Please design the long pin at the rod end of a grapple's cylinder. It goes in last, from one side, and locks the linkage together.

Distances run from the outer face of the plate where it enters:
- 0 to 10: plate
- 10 to 62: open, inside a 41 mm bore
- 62 to 94: plate with boss
- 95 to 147: the cylinder's eye, with its own grease supply
- 148 to 180: boss with plate

All its seats are 30 mm. The eye swings on the pin, while the pin stays still in the plates; a stop block at the entry face has a flat 16 mm from the axis. The frame's sides pass 15 mm beyond the plates at both ends. With the jaws open, the pin goes in past the edge of one side, which lies 17 mm from its axis in the direction of the stop block.

The eye loads the pin with up to 124 kN. Mud, 300 a year.

The bosses hold the pin 1 mm from each end of the eye, so shear is light: 62 kN on each section of a 29.93 mm shank is 88 MPa. Bending governs. With the load spread evenly over the 52 mm eye and the 32 mm seats, the moment is 124 kN x (52 + 4 x 1 + 2 x 32) mm / 8 = 1.86 kNm, which is 707 MPa. The pin is therefore 42CrMo4, turned, then quenched and tempered to a yield strength of at least 750 MPa, which leaves 6%. The eye rubs on it under that load, so its surface is then induction hardened and ground.

Apart from a shallow grinding undercut below the head, the shank keeps one diameter over its 180 mm, because it must slide through every seat from the entry side. Its leading end tapers by 1 mm to find each bore.

Both ends have to pass the frame. The head is 40 mm across and 8 mm thick, and has a flat 15.5 mm from the axis. The flat stands 0.5 mm off the stop block, which keeps the pin from turning, and it lets the head pass the frame's edge on the way in. At the far end an M20 x 1 thread takes a washer and a ring nut, and reaches 12.6 mm past the plate, 2.4 mm inside the limit. The eye brings its own grease, so I leave the pin solid.

CAD program (FreeCAD, mm):

```python
"""Crank pin. z = 0 lies under the head, on the outer face of the entry plate; the shank runs along -z."""

import math

import FreeCAD as App
import Part
from FreeCAD import Vector

PIN_D, PIVOT_D, PIN_PLAY = 30, 35, 0.07
SIDE_PLAY = 1
EAR_T = 10
LUG_T = 12
EAR_Y, MID_EAR_Y = 80, 18  # inner face of the outer ears, near face of the middle ear
FRAME_W = 230
BOSS_COLLAR = 6
BOSS_Y = EAR_Y + EAR_T + SIDE_PLAY
BOSS_L = FRAME_W / 2 + BOSS_COLLAR - BOSS_Y
LUG_Y = BOSS_Y + BOSS_L + SIDE_PLAY
HEAD_D = 40
HEAD_T = 8
FLAT_LAND = 0.5
THIN_HEAD_T, THIN_HEAD_RIM = 4, 4  # heads that the barrel passes
PIN_THREAD, PIN_PITCH, PIN_THREAD_L, PIN_RELIEF, PIN_END_PLAY = 20, 1, 12, 2, 0.6
UNDERCUT, UNDERCUT_L, UNDERCUT_RAMP, UNDERCUT_R = 0.5, 4, 2, 0.6  # grinding relief under the head
PIVOT_GRIP = LUG_Y + LUG_T - EAR_Y
CRANK_GRIP = 2 * (EAR_Y + EAR_T)
BASE_GRIP = EAR_Y + MID_EAR_Y + 2 * EAR_T
LINK_GRIP = EAR_Y + EAR_T - MID_EAR_Y
PINS = {"Pivot pin": (PIVOT_D, PIVOT_GRIP, PIVOT_D + 2 * THIN_HEAD_RIM, THIN_HEAD_T), "Crank pin": (PIN_D, CRANK_GRIP, HEAD_D, HEAD_T), "Base pin": (PIN_D, BASE_GRIP, HEAD_D, HEAD_T),
        "Link pin": (PIN_D, LINK_GRIP, HEAD_D, HEAD_T), "Upper link pin": (PIN_D, LINK_GRIP, PIN_D + 2 * THIN_HEAD_RIM, THIN_HEAD_T)}  # shank, grip, head, its thickness


def pin_section(d, grip, head_d, head_t):
    """The half section (radius, height) of a round piece."""
    r, t, shoulder = (d - PIN_PLAY) / 2, PIN_THREAD / 2, -grip - PIN_END_PLAY
    tip, neck = shoulder - PIN_THREAD_L, t - 0.8 * PIN_PITCH

    # the undercut's corner radius runs out at the shank's radius, just under the head
    arc_x, arc_z = r - UNDERCUT + UNDERCUT_R, -UNDERCUT_R
    end = math.acos((r - arc_x) / UNDERCUT_R)
    arc_start, arc_mid, arc_end = [Vector(arc_x + UNDERCUT_R * math.cos(a), 0, arc_z + UNDERCUT_R * math.sin(a))
                                   for a in (math.pi, (math.pi + end) / 2, end)]

    points = [(r, 0), (head_d / 2, 0), (head_d / 2, head_t - 1.5), (head_d / 2 - 1.5, head_t), (0, head_t),
              (0, tip), (t - 1, tip), (t, tip + 1), (t, shoulder - PIN_RELIEF), (neck, shoulder - PIN_RELIEF), (neck, shoulder), (r - 1, shoulder), (r, shoulder + 2),
              (r, -UNDERCUT_L), (r - UNDERCUT, UNDERCUT_RAMP - UNDERCUT_L)]
    outline = Part.makePolygon([arc_end] + [Vector(x, 0, z) for x, z in points] + [arc_start])
    corner = Part.Arc(arc_start, arc_mid, arc_end).toShape()
    return Part.Face(Part.Wire(outline.Edges + [corner]))


def pin(d, grip, head_d, head_t):
    part = pin_section(d, grip, head_d, head_t).revolve(Vector(0, 0, 0), Vector(0, 0, 1), 360)
    flat = Part.makeBox(head_d, head_d, head_t, Vector(d / 2 + FLAT_LAND, -head_d / 2, 0))
    return part.cut(flat)


result = pin(*PINS["Crank pin"])
Part.show(result)
```
